- Carries a robot's display and nods with it, 45 degrees up and down.
- Datum: tilt axis at the face's centre line, z up.
- Display: M2 holes on a 23.5 mm square centred at z 7.9; its board is 5 mm ahead of this part.
- The display's plug, 10.3 wide and 2.5 high, sits at z 19.9 and reaches 12.5 mm behind that board.
- Two M2 standoffs, 3.5 across flats, meet the back at z 4.5 and 10.5, 18.1 mm ahead of the axis.
- A fixed servo stands below: 12.2 wide, front end 12.2 mm ahead of the axis, top at z -10.
- It holds about 4 g and gets touched by fingers. 1,500 yearly.

Two things must pass through this plate: the display's plug at the top, and the fixed servo at a full nod. Both get open notches 14.2 mm wide in a 29 x 33 mm plate, laser-cut from 2 mm aluminium.

The top notch is 7 mm deep and leaves about 2 mm beside the plug. The lower one is 11.5 mm deep. With a plain edge the plate would hit the servo at about 23 degrees; now 0.9 mm remains at 45 degrees, and 1 mm at each side.

The display hangs on four 2.2 mm wide slots. They are placed symmetrically about the plate's middle, although the display sits 2.4 mm higher, and their length takes up the difference. Two 2.2 mm holes on the centre line take the standoffs. The sides are waisted 3 mm. The laser leaves the edges sharp, and fingers touch them: after cutting, the plates are tumbled in abrasive media, which breaks the edges on both faces by about 0.2 mm. The model shows the plate as cut.

The model, in FreeCAD:

```python
"""Face plate, lying flat: its back is on z = 0, the display is toward +z, y is up, and the origin is 5.5 above the tilt axis."""

import FreeCAD as App
import Part
from FreeCAD import Vector

M2_CLEAR = 2.2
SHEET = 2
FACE_POSTS = (4.5, 10.5)
FACE_Z, FACE_W, FACE_H, FACE_R = 5.5, 29, 33, 3
FACE_NOTCH, FACE_NOTCH_DEEP, FACE_WAIST, FACE_WAIST_DEEP, FACE_SLOT = 14.2, 7, 9, 3, 5.6
FACE_CHIN_DEEP = 11.5  # straddles the fixed servo at a full nod
OLED_Z = 7.9
OLED_HOLES = 23.5


def upright_edges(shape):
    return [e for e in shape.Edges if e.BoundBox.ZLength > SHEET / 2]


def rounded_plate(x, y, width, height, radius):
    box = Part.makeBox(width, height, SHEET, Vector(x - width / 2, y - height / 2, 0))
    return box.makeFillet(radius, upright_edges(box))


def upright_slot(x, y, length, width):
    r, low, high = width / 2, y - length / 2, y + length / 2
    edges = [
        Part.LineSegment(Vector(x + r, low, 0), Vector(x + r, high, 0)).toShape(),
        Part.Arc(Vector(x + r, high, 0), Vector(x, high + r, 0), Vector(x - r, high, 0)).toShape(),
        Part.LineSegment(Vector(x - r, high, 0), Vector(x - r, low, 0)).toShape(),
        Part.Arc(Vector(x - r, low, 0), Vector(x, low - r, 0), Vector(x + r, low, 0)).toShape(),
    ]
    return Part.Face(Part.Wire(edges)).extrude(Vector(0, 0, SHEET))


top_screw = OLED_Z + OLED_HOLES / 2 - FACE_Z

plate = rounded_plate(0, 0, FACE_W, FACE_H, FACE_R)
for y, deep in ((FACE_H / 2, FACE_NOTCH_DEEP), (-FACE_H / 2, FACE_CHIN_DEEP)):
    plate = plate.cut(rounded_plate(0, y, FACE_NOTCH, 2 * deep, 1.5))
for x in (-FACE_W / 2, FACE_W / 2):
    plate = plate.cut(rounded_plate(x, 0, 2 * FACE_WAIST_DEEP, FACE_WAIST, 1.5))

mouths = []
for e in upright_edges(plate):
    x, y = abs(e.CenterOfMass.x), abs(e.CenterOfMass.y)
    if (y > FACE_H / 2 - 0.1 and x < FACE_NOTCH / 2 + 0.1) or (x > FACE_W / 2 - 0.1 and y < FACE_WAIST):
        mouths.append(e)
plate = plate.makeFillet(0.8, mouths)

for x in (-OLED_HOLES / 2, OLED_HOLES / 2):
    for y in (-(top_screw - FACE_SLOT / 2), top_screw - FACE_SLOT / 2):
        plate = plate.cut(upright_slot(x, y, FACE_SLOT, M2_CLEAR))
for z in FACE_POSTS:
    plate = plate.cut(Part.makeCylinder(M2_CLEAR / 2, SHEET, Vector(0, z - FACE_Z, 0)))
# edges as cut; tumble to break them by about 0.2 on both faces, since fingers touch them

result = plate
Part.show(result)
```
